Behind a 40 mm aluminium tube, two of these parts hold a magnet unit that is bolted against a seat on the tube's front. Distances are from the tube's axis. Two M5 screws arrive from the front, 24.5 mm above and below the axis. They pass through the seat, whose rear face is 12 mm in front of the axis, and their tips end 2 mm in front of it. Each is tightened to 2 N m, and slackened when the unit's height is reset. A knock of 200 N upward, 42.5 mm in front of the axis, must not turn the unit. Along the tube there is 11 mm of room, behind the axis 30 mm, and the workpiece passes 35 mm below. The yearly need is eight.

Nuts behind the tube would be hard to hold, so the screws thread straight into the strap. It is milled from 8 mm 6061 as a U, with a 20 mm inner radius and straight legs.

The legs reach 11 mm in front of the axis. That leaves a 1 mm gap to the seat, so tightening always grips the tube and never closes metal on metal. Each leg is 9 mm wide, with 2 mm of wall on either side of the M5 thread. The thread is 11 mm deep, and the screw uses 9 of them.

At 2 N m a screw pulls 2 / (0.2 × 0.005) = 2 kN. On the 8 × 5 mm section behind the tube that is 50 MPa, before bending. With a friction of 0.15 one strap resists 2 × 4,000 × 0.15 × 0.020 = 24 N m, against about 4 N m from the knock. The back stays 25 mm from the axis.

The part in build123d (millimetres):

```python
"""Tube strap. The tube's axis is the z axis; the front is toward -x, and up is +y."""

from math import radians, tan
from typing import NamedTuple
from build123d import *

TUBE_D = 40  # drawn precision tube, h9
TUBE_SADDLE_H = 10
SIDE_CROWN = 2  # of the seat (saddle), between the tube's front and the magnet unit
STRAP_T, STRAP_SCREW_Z, STRAP_HALF_H, STRAP_R, STRAP_GAP = 8, 24.5, 29, 25, 1
AIR_THREAD = 9.73
AIR_THREAD_PITCH = 0.907
SIDES = (-1, 1)
RIGHT = (1, 0, 0)
BACK = (0, 1, 0)
STANDING = (Align.CENTER, Align.CENTER, Align.MIN)
PITCH = {2.5: 0.45, 3: 0.5, 4: 0.7, 5: 0.8, 6: 1, 8: 1.25, 10: 1.5, AIR_THREAD: AIR_THREAD_PITCH}  # ISO 261 coarse, and G1/8
TAP_DRILL = {2.5: 2.05, 3: 2.5, 4: 3.3, 5: 4.2, 6: 5, 8: 6.8, 10: 8.5}
DRILL_POINT = 118


class Drilling(NamedTuple):
    """A hole from its mouth along way. Depths count from the mouth; a blind hole ends in the drill's point."""

    at: tuple
    way: tuple
    d: float
    depth: float
    through: bool = False
    thread: float = 0
    thread_depth: float = 0
    recess_d: float = 0
    recess: float = 0
    sink_d: float = 0
    reamed: bool = False


def tapped_blind(at, way, m, thread_depth, depth=None, **more):
    return Drilling(at, way, TAP_DRILL[m], depth or thread_depth + 2 * PITCH[m], thread=m, thread_depth=thread_depth, **more)


def facing(at, way):
    """A place at a point, with its z axis along way."""
    return Location(Plane(at, x_dir=BACK if way[0] else RIGHT, z_dir=way))


def cut_holes(holes):
    """Cuts the holes in the part that is being built, all of one kind at a time."""
    kinds = {}
    for hole in holes:
        kinds.setdefault(hole._replace(at=None, way=None), []).append(facing(hole.at, hole.way))
    for hole, places in kinds.items():
        with Locations(*places):
            Cylinder(hole.d / 2, hole.depth, align=STANDING, mode=Mode.SUBTRACT)
            if hole.thread:
                Cylinder(hole.thread / 2, hole.thread_depth, align=STANDING, mode=Mode.SUBTRACT)
            if hole.recess:
                Cylinder(hole.recess_d / 2, hole.recess, align=STANDING, mode=Mode.SUBTRACT)
            if hole.sink_d:
                with Locations((0, 0, hole.recess)):
                    Cone(hole.sink_d / 2, hole.d / 2, (hole.sink_d - hole.d) / 2, align=STANDING, mode=Mode.SUBTRACT)
            if not hole.through:
                with Locations((0, 0, hole.depth)):
                    Cone(hole.d / 2, 0, hole.d / 2 / tan(radians(DRILL_POINT / 2)), align=STANDING, mode=Mode.SUBTRACT)


STRAP_LEG = TUBE_D / 2 + SIDE_CROWN - TUBE_SADDLE_H - STRAP_GAP
STRAP_HOLES = [tapped_blind((-STRAP_LEG, u * STRAP_SCREW_Z, STRAP_T / 2), RIGHT, 5, 11) for u in SIDES]

with BuildPart() as strap:
    with BuildSketch():
        with Locations((STRAP_R - STRAP_HALF_H, 0)):
            Circle(STRAP_HALF_H)
            Rectangle(STRAP_HALF_H, 2 * STRAP_HALF_H, align=(Align.MAX, Align.CENTER))
        Circle(TUBE_D / 2, mode=Mode.SUBTRACT)
        Rectangle(TUBE_D, TUBE_D, align=(Align.MAX, Align.CENTER), mode=Mode.SUBTRACT)
        with Locations((-STRAP_LEG, 0)):
            Rectangle(TUBE_D, 2 * TUBE_D, align=(Align.MAX, Align.CENTER), mode=Mode.SUBTRACT)
    extrude(amount=STRAP_T)
    cut_holes(STRAP_HOLES)

result = strap.part
```
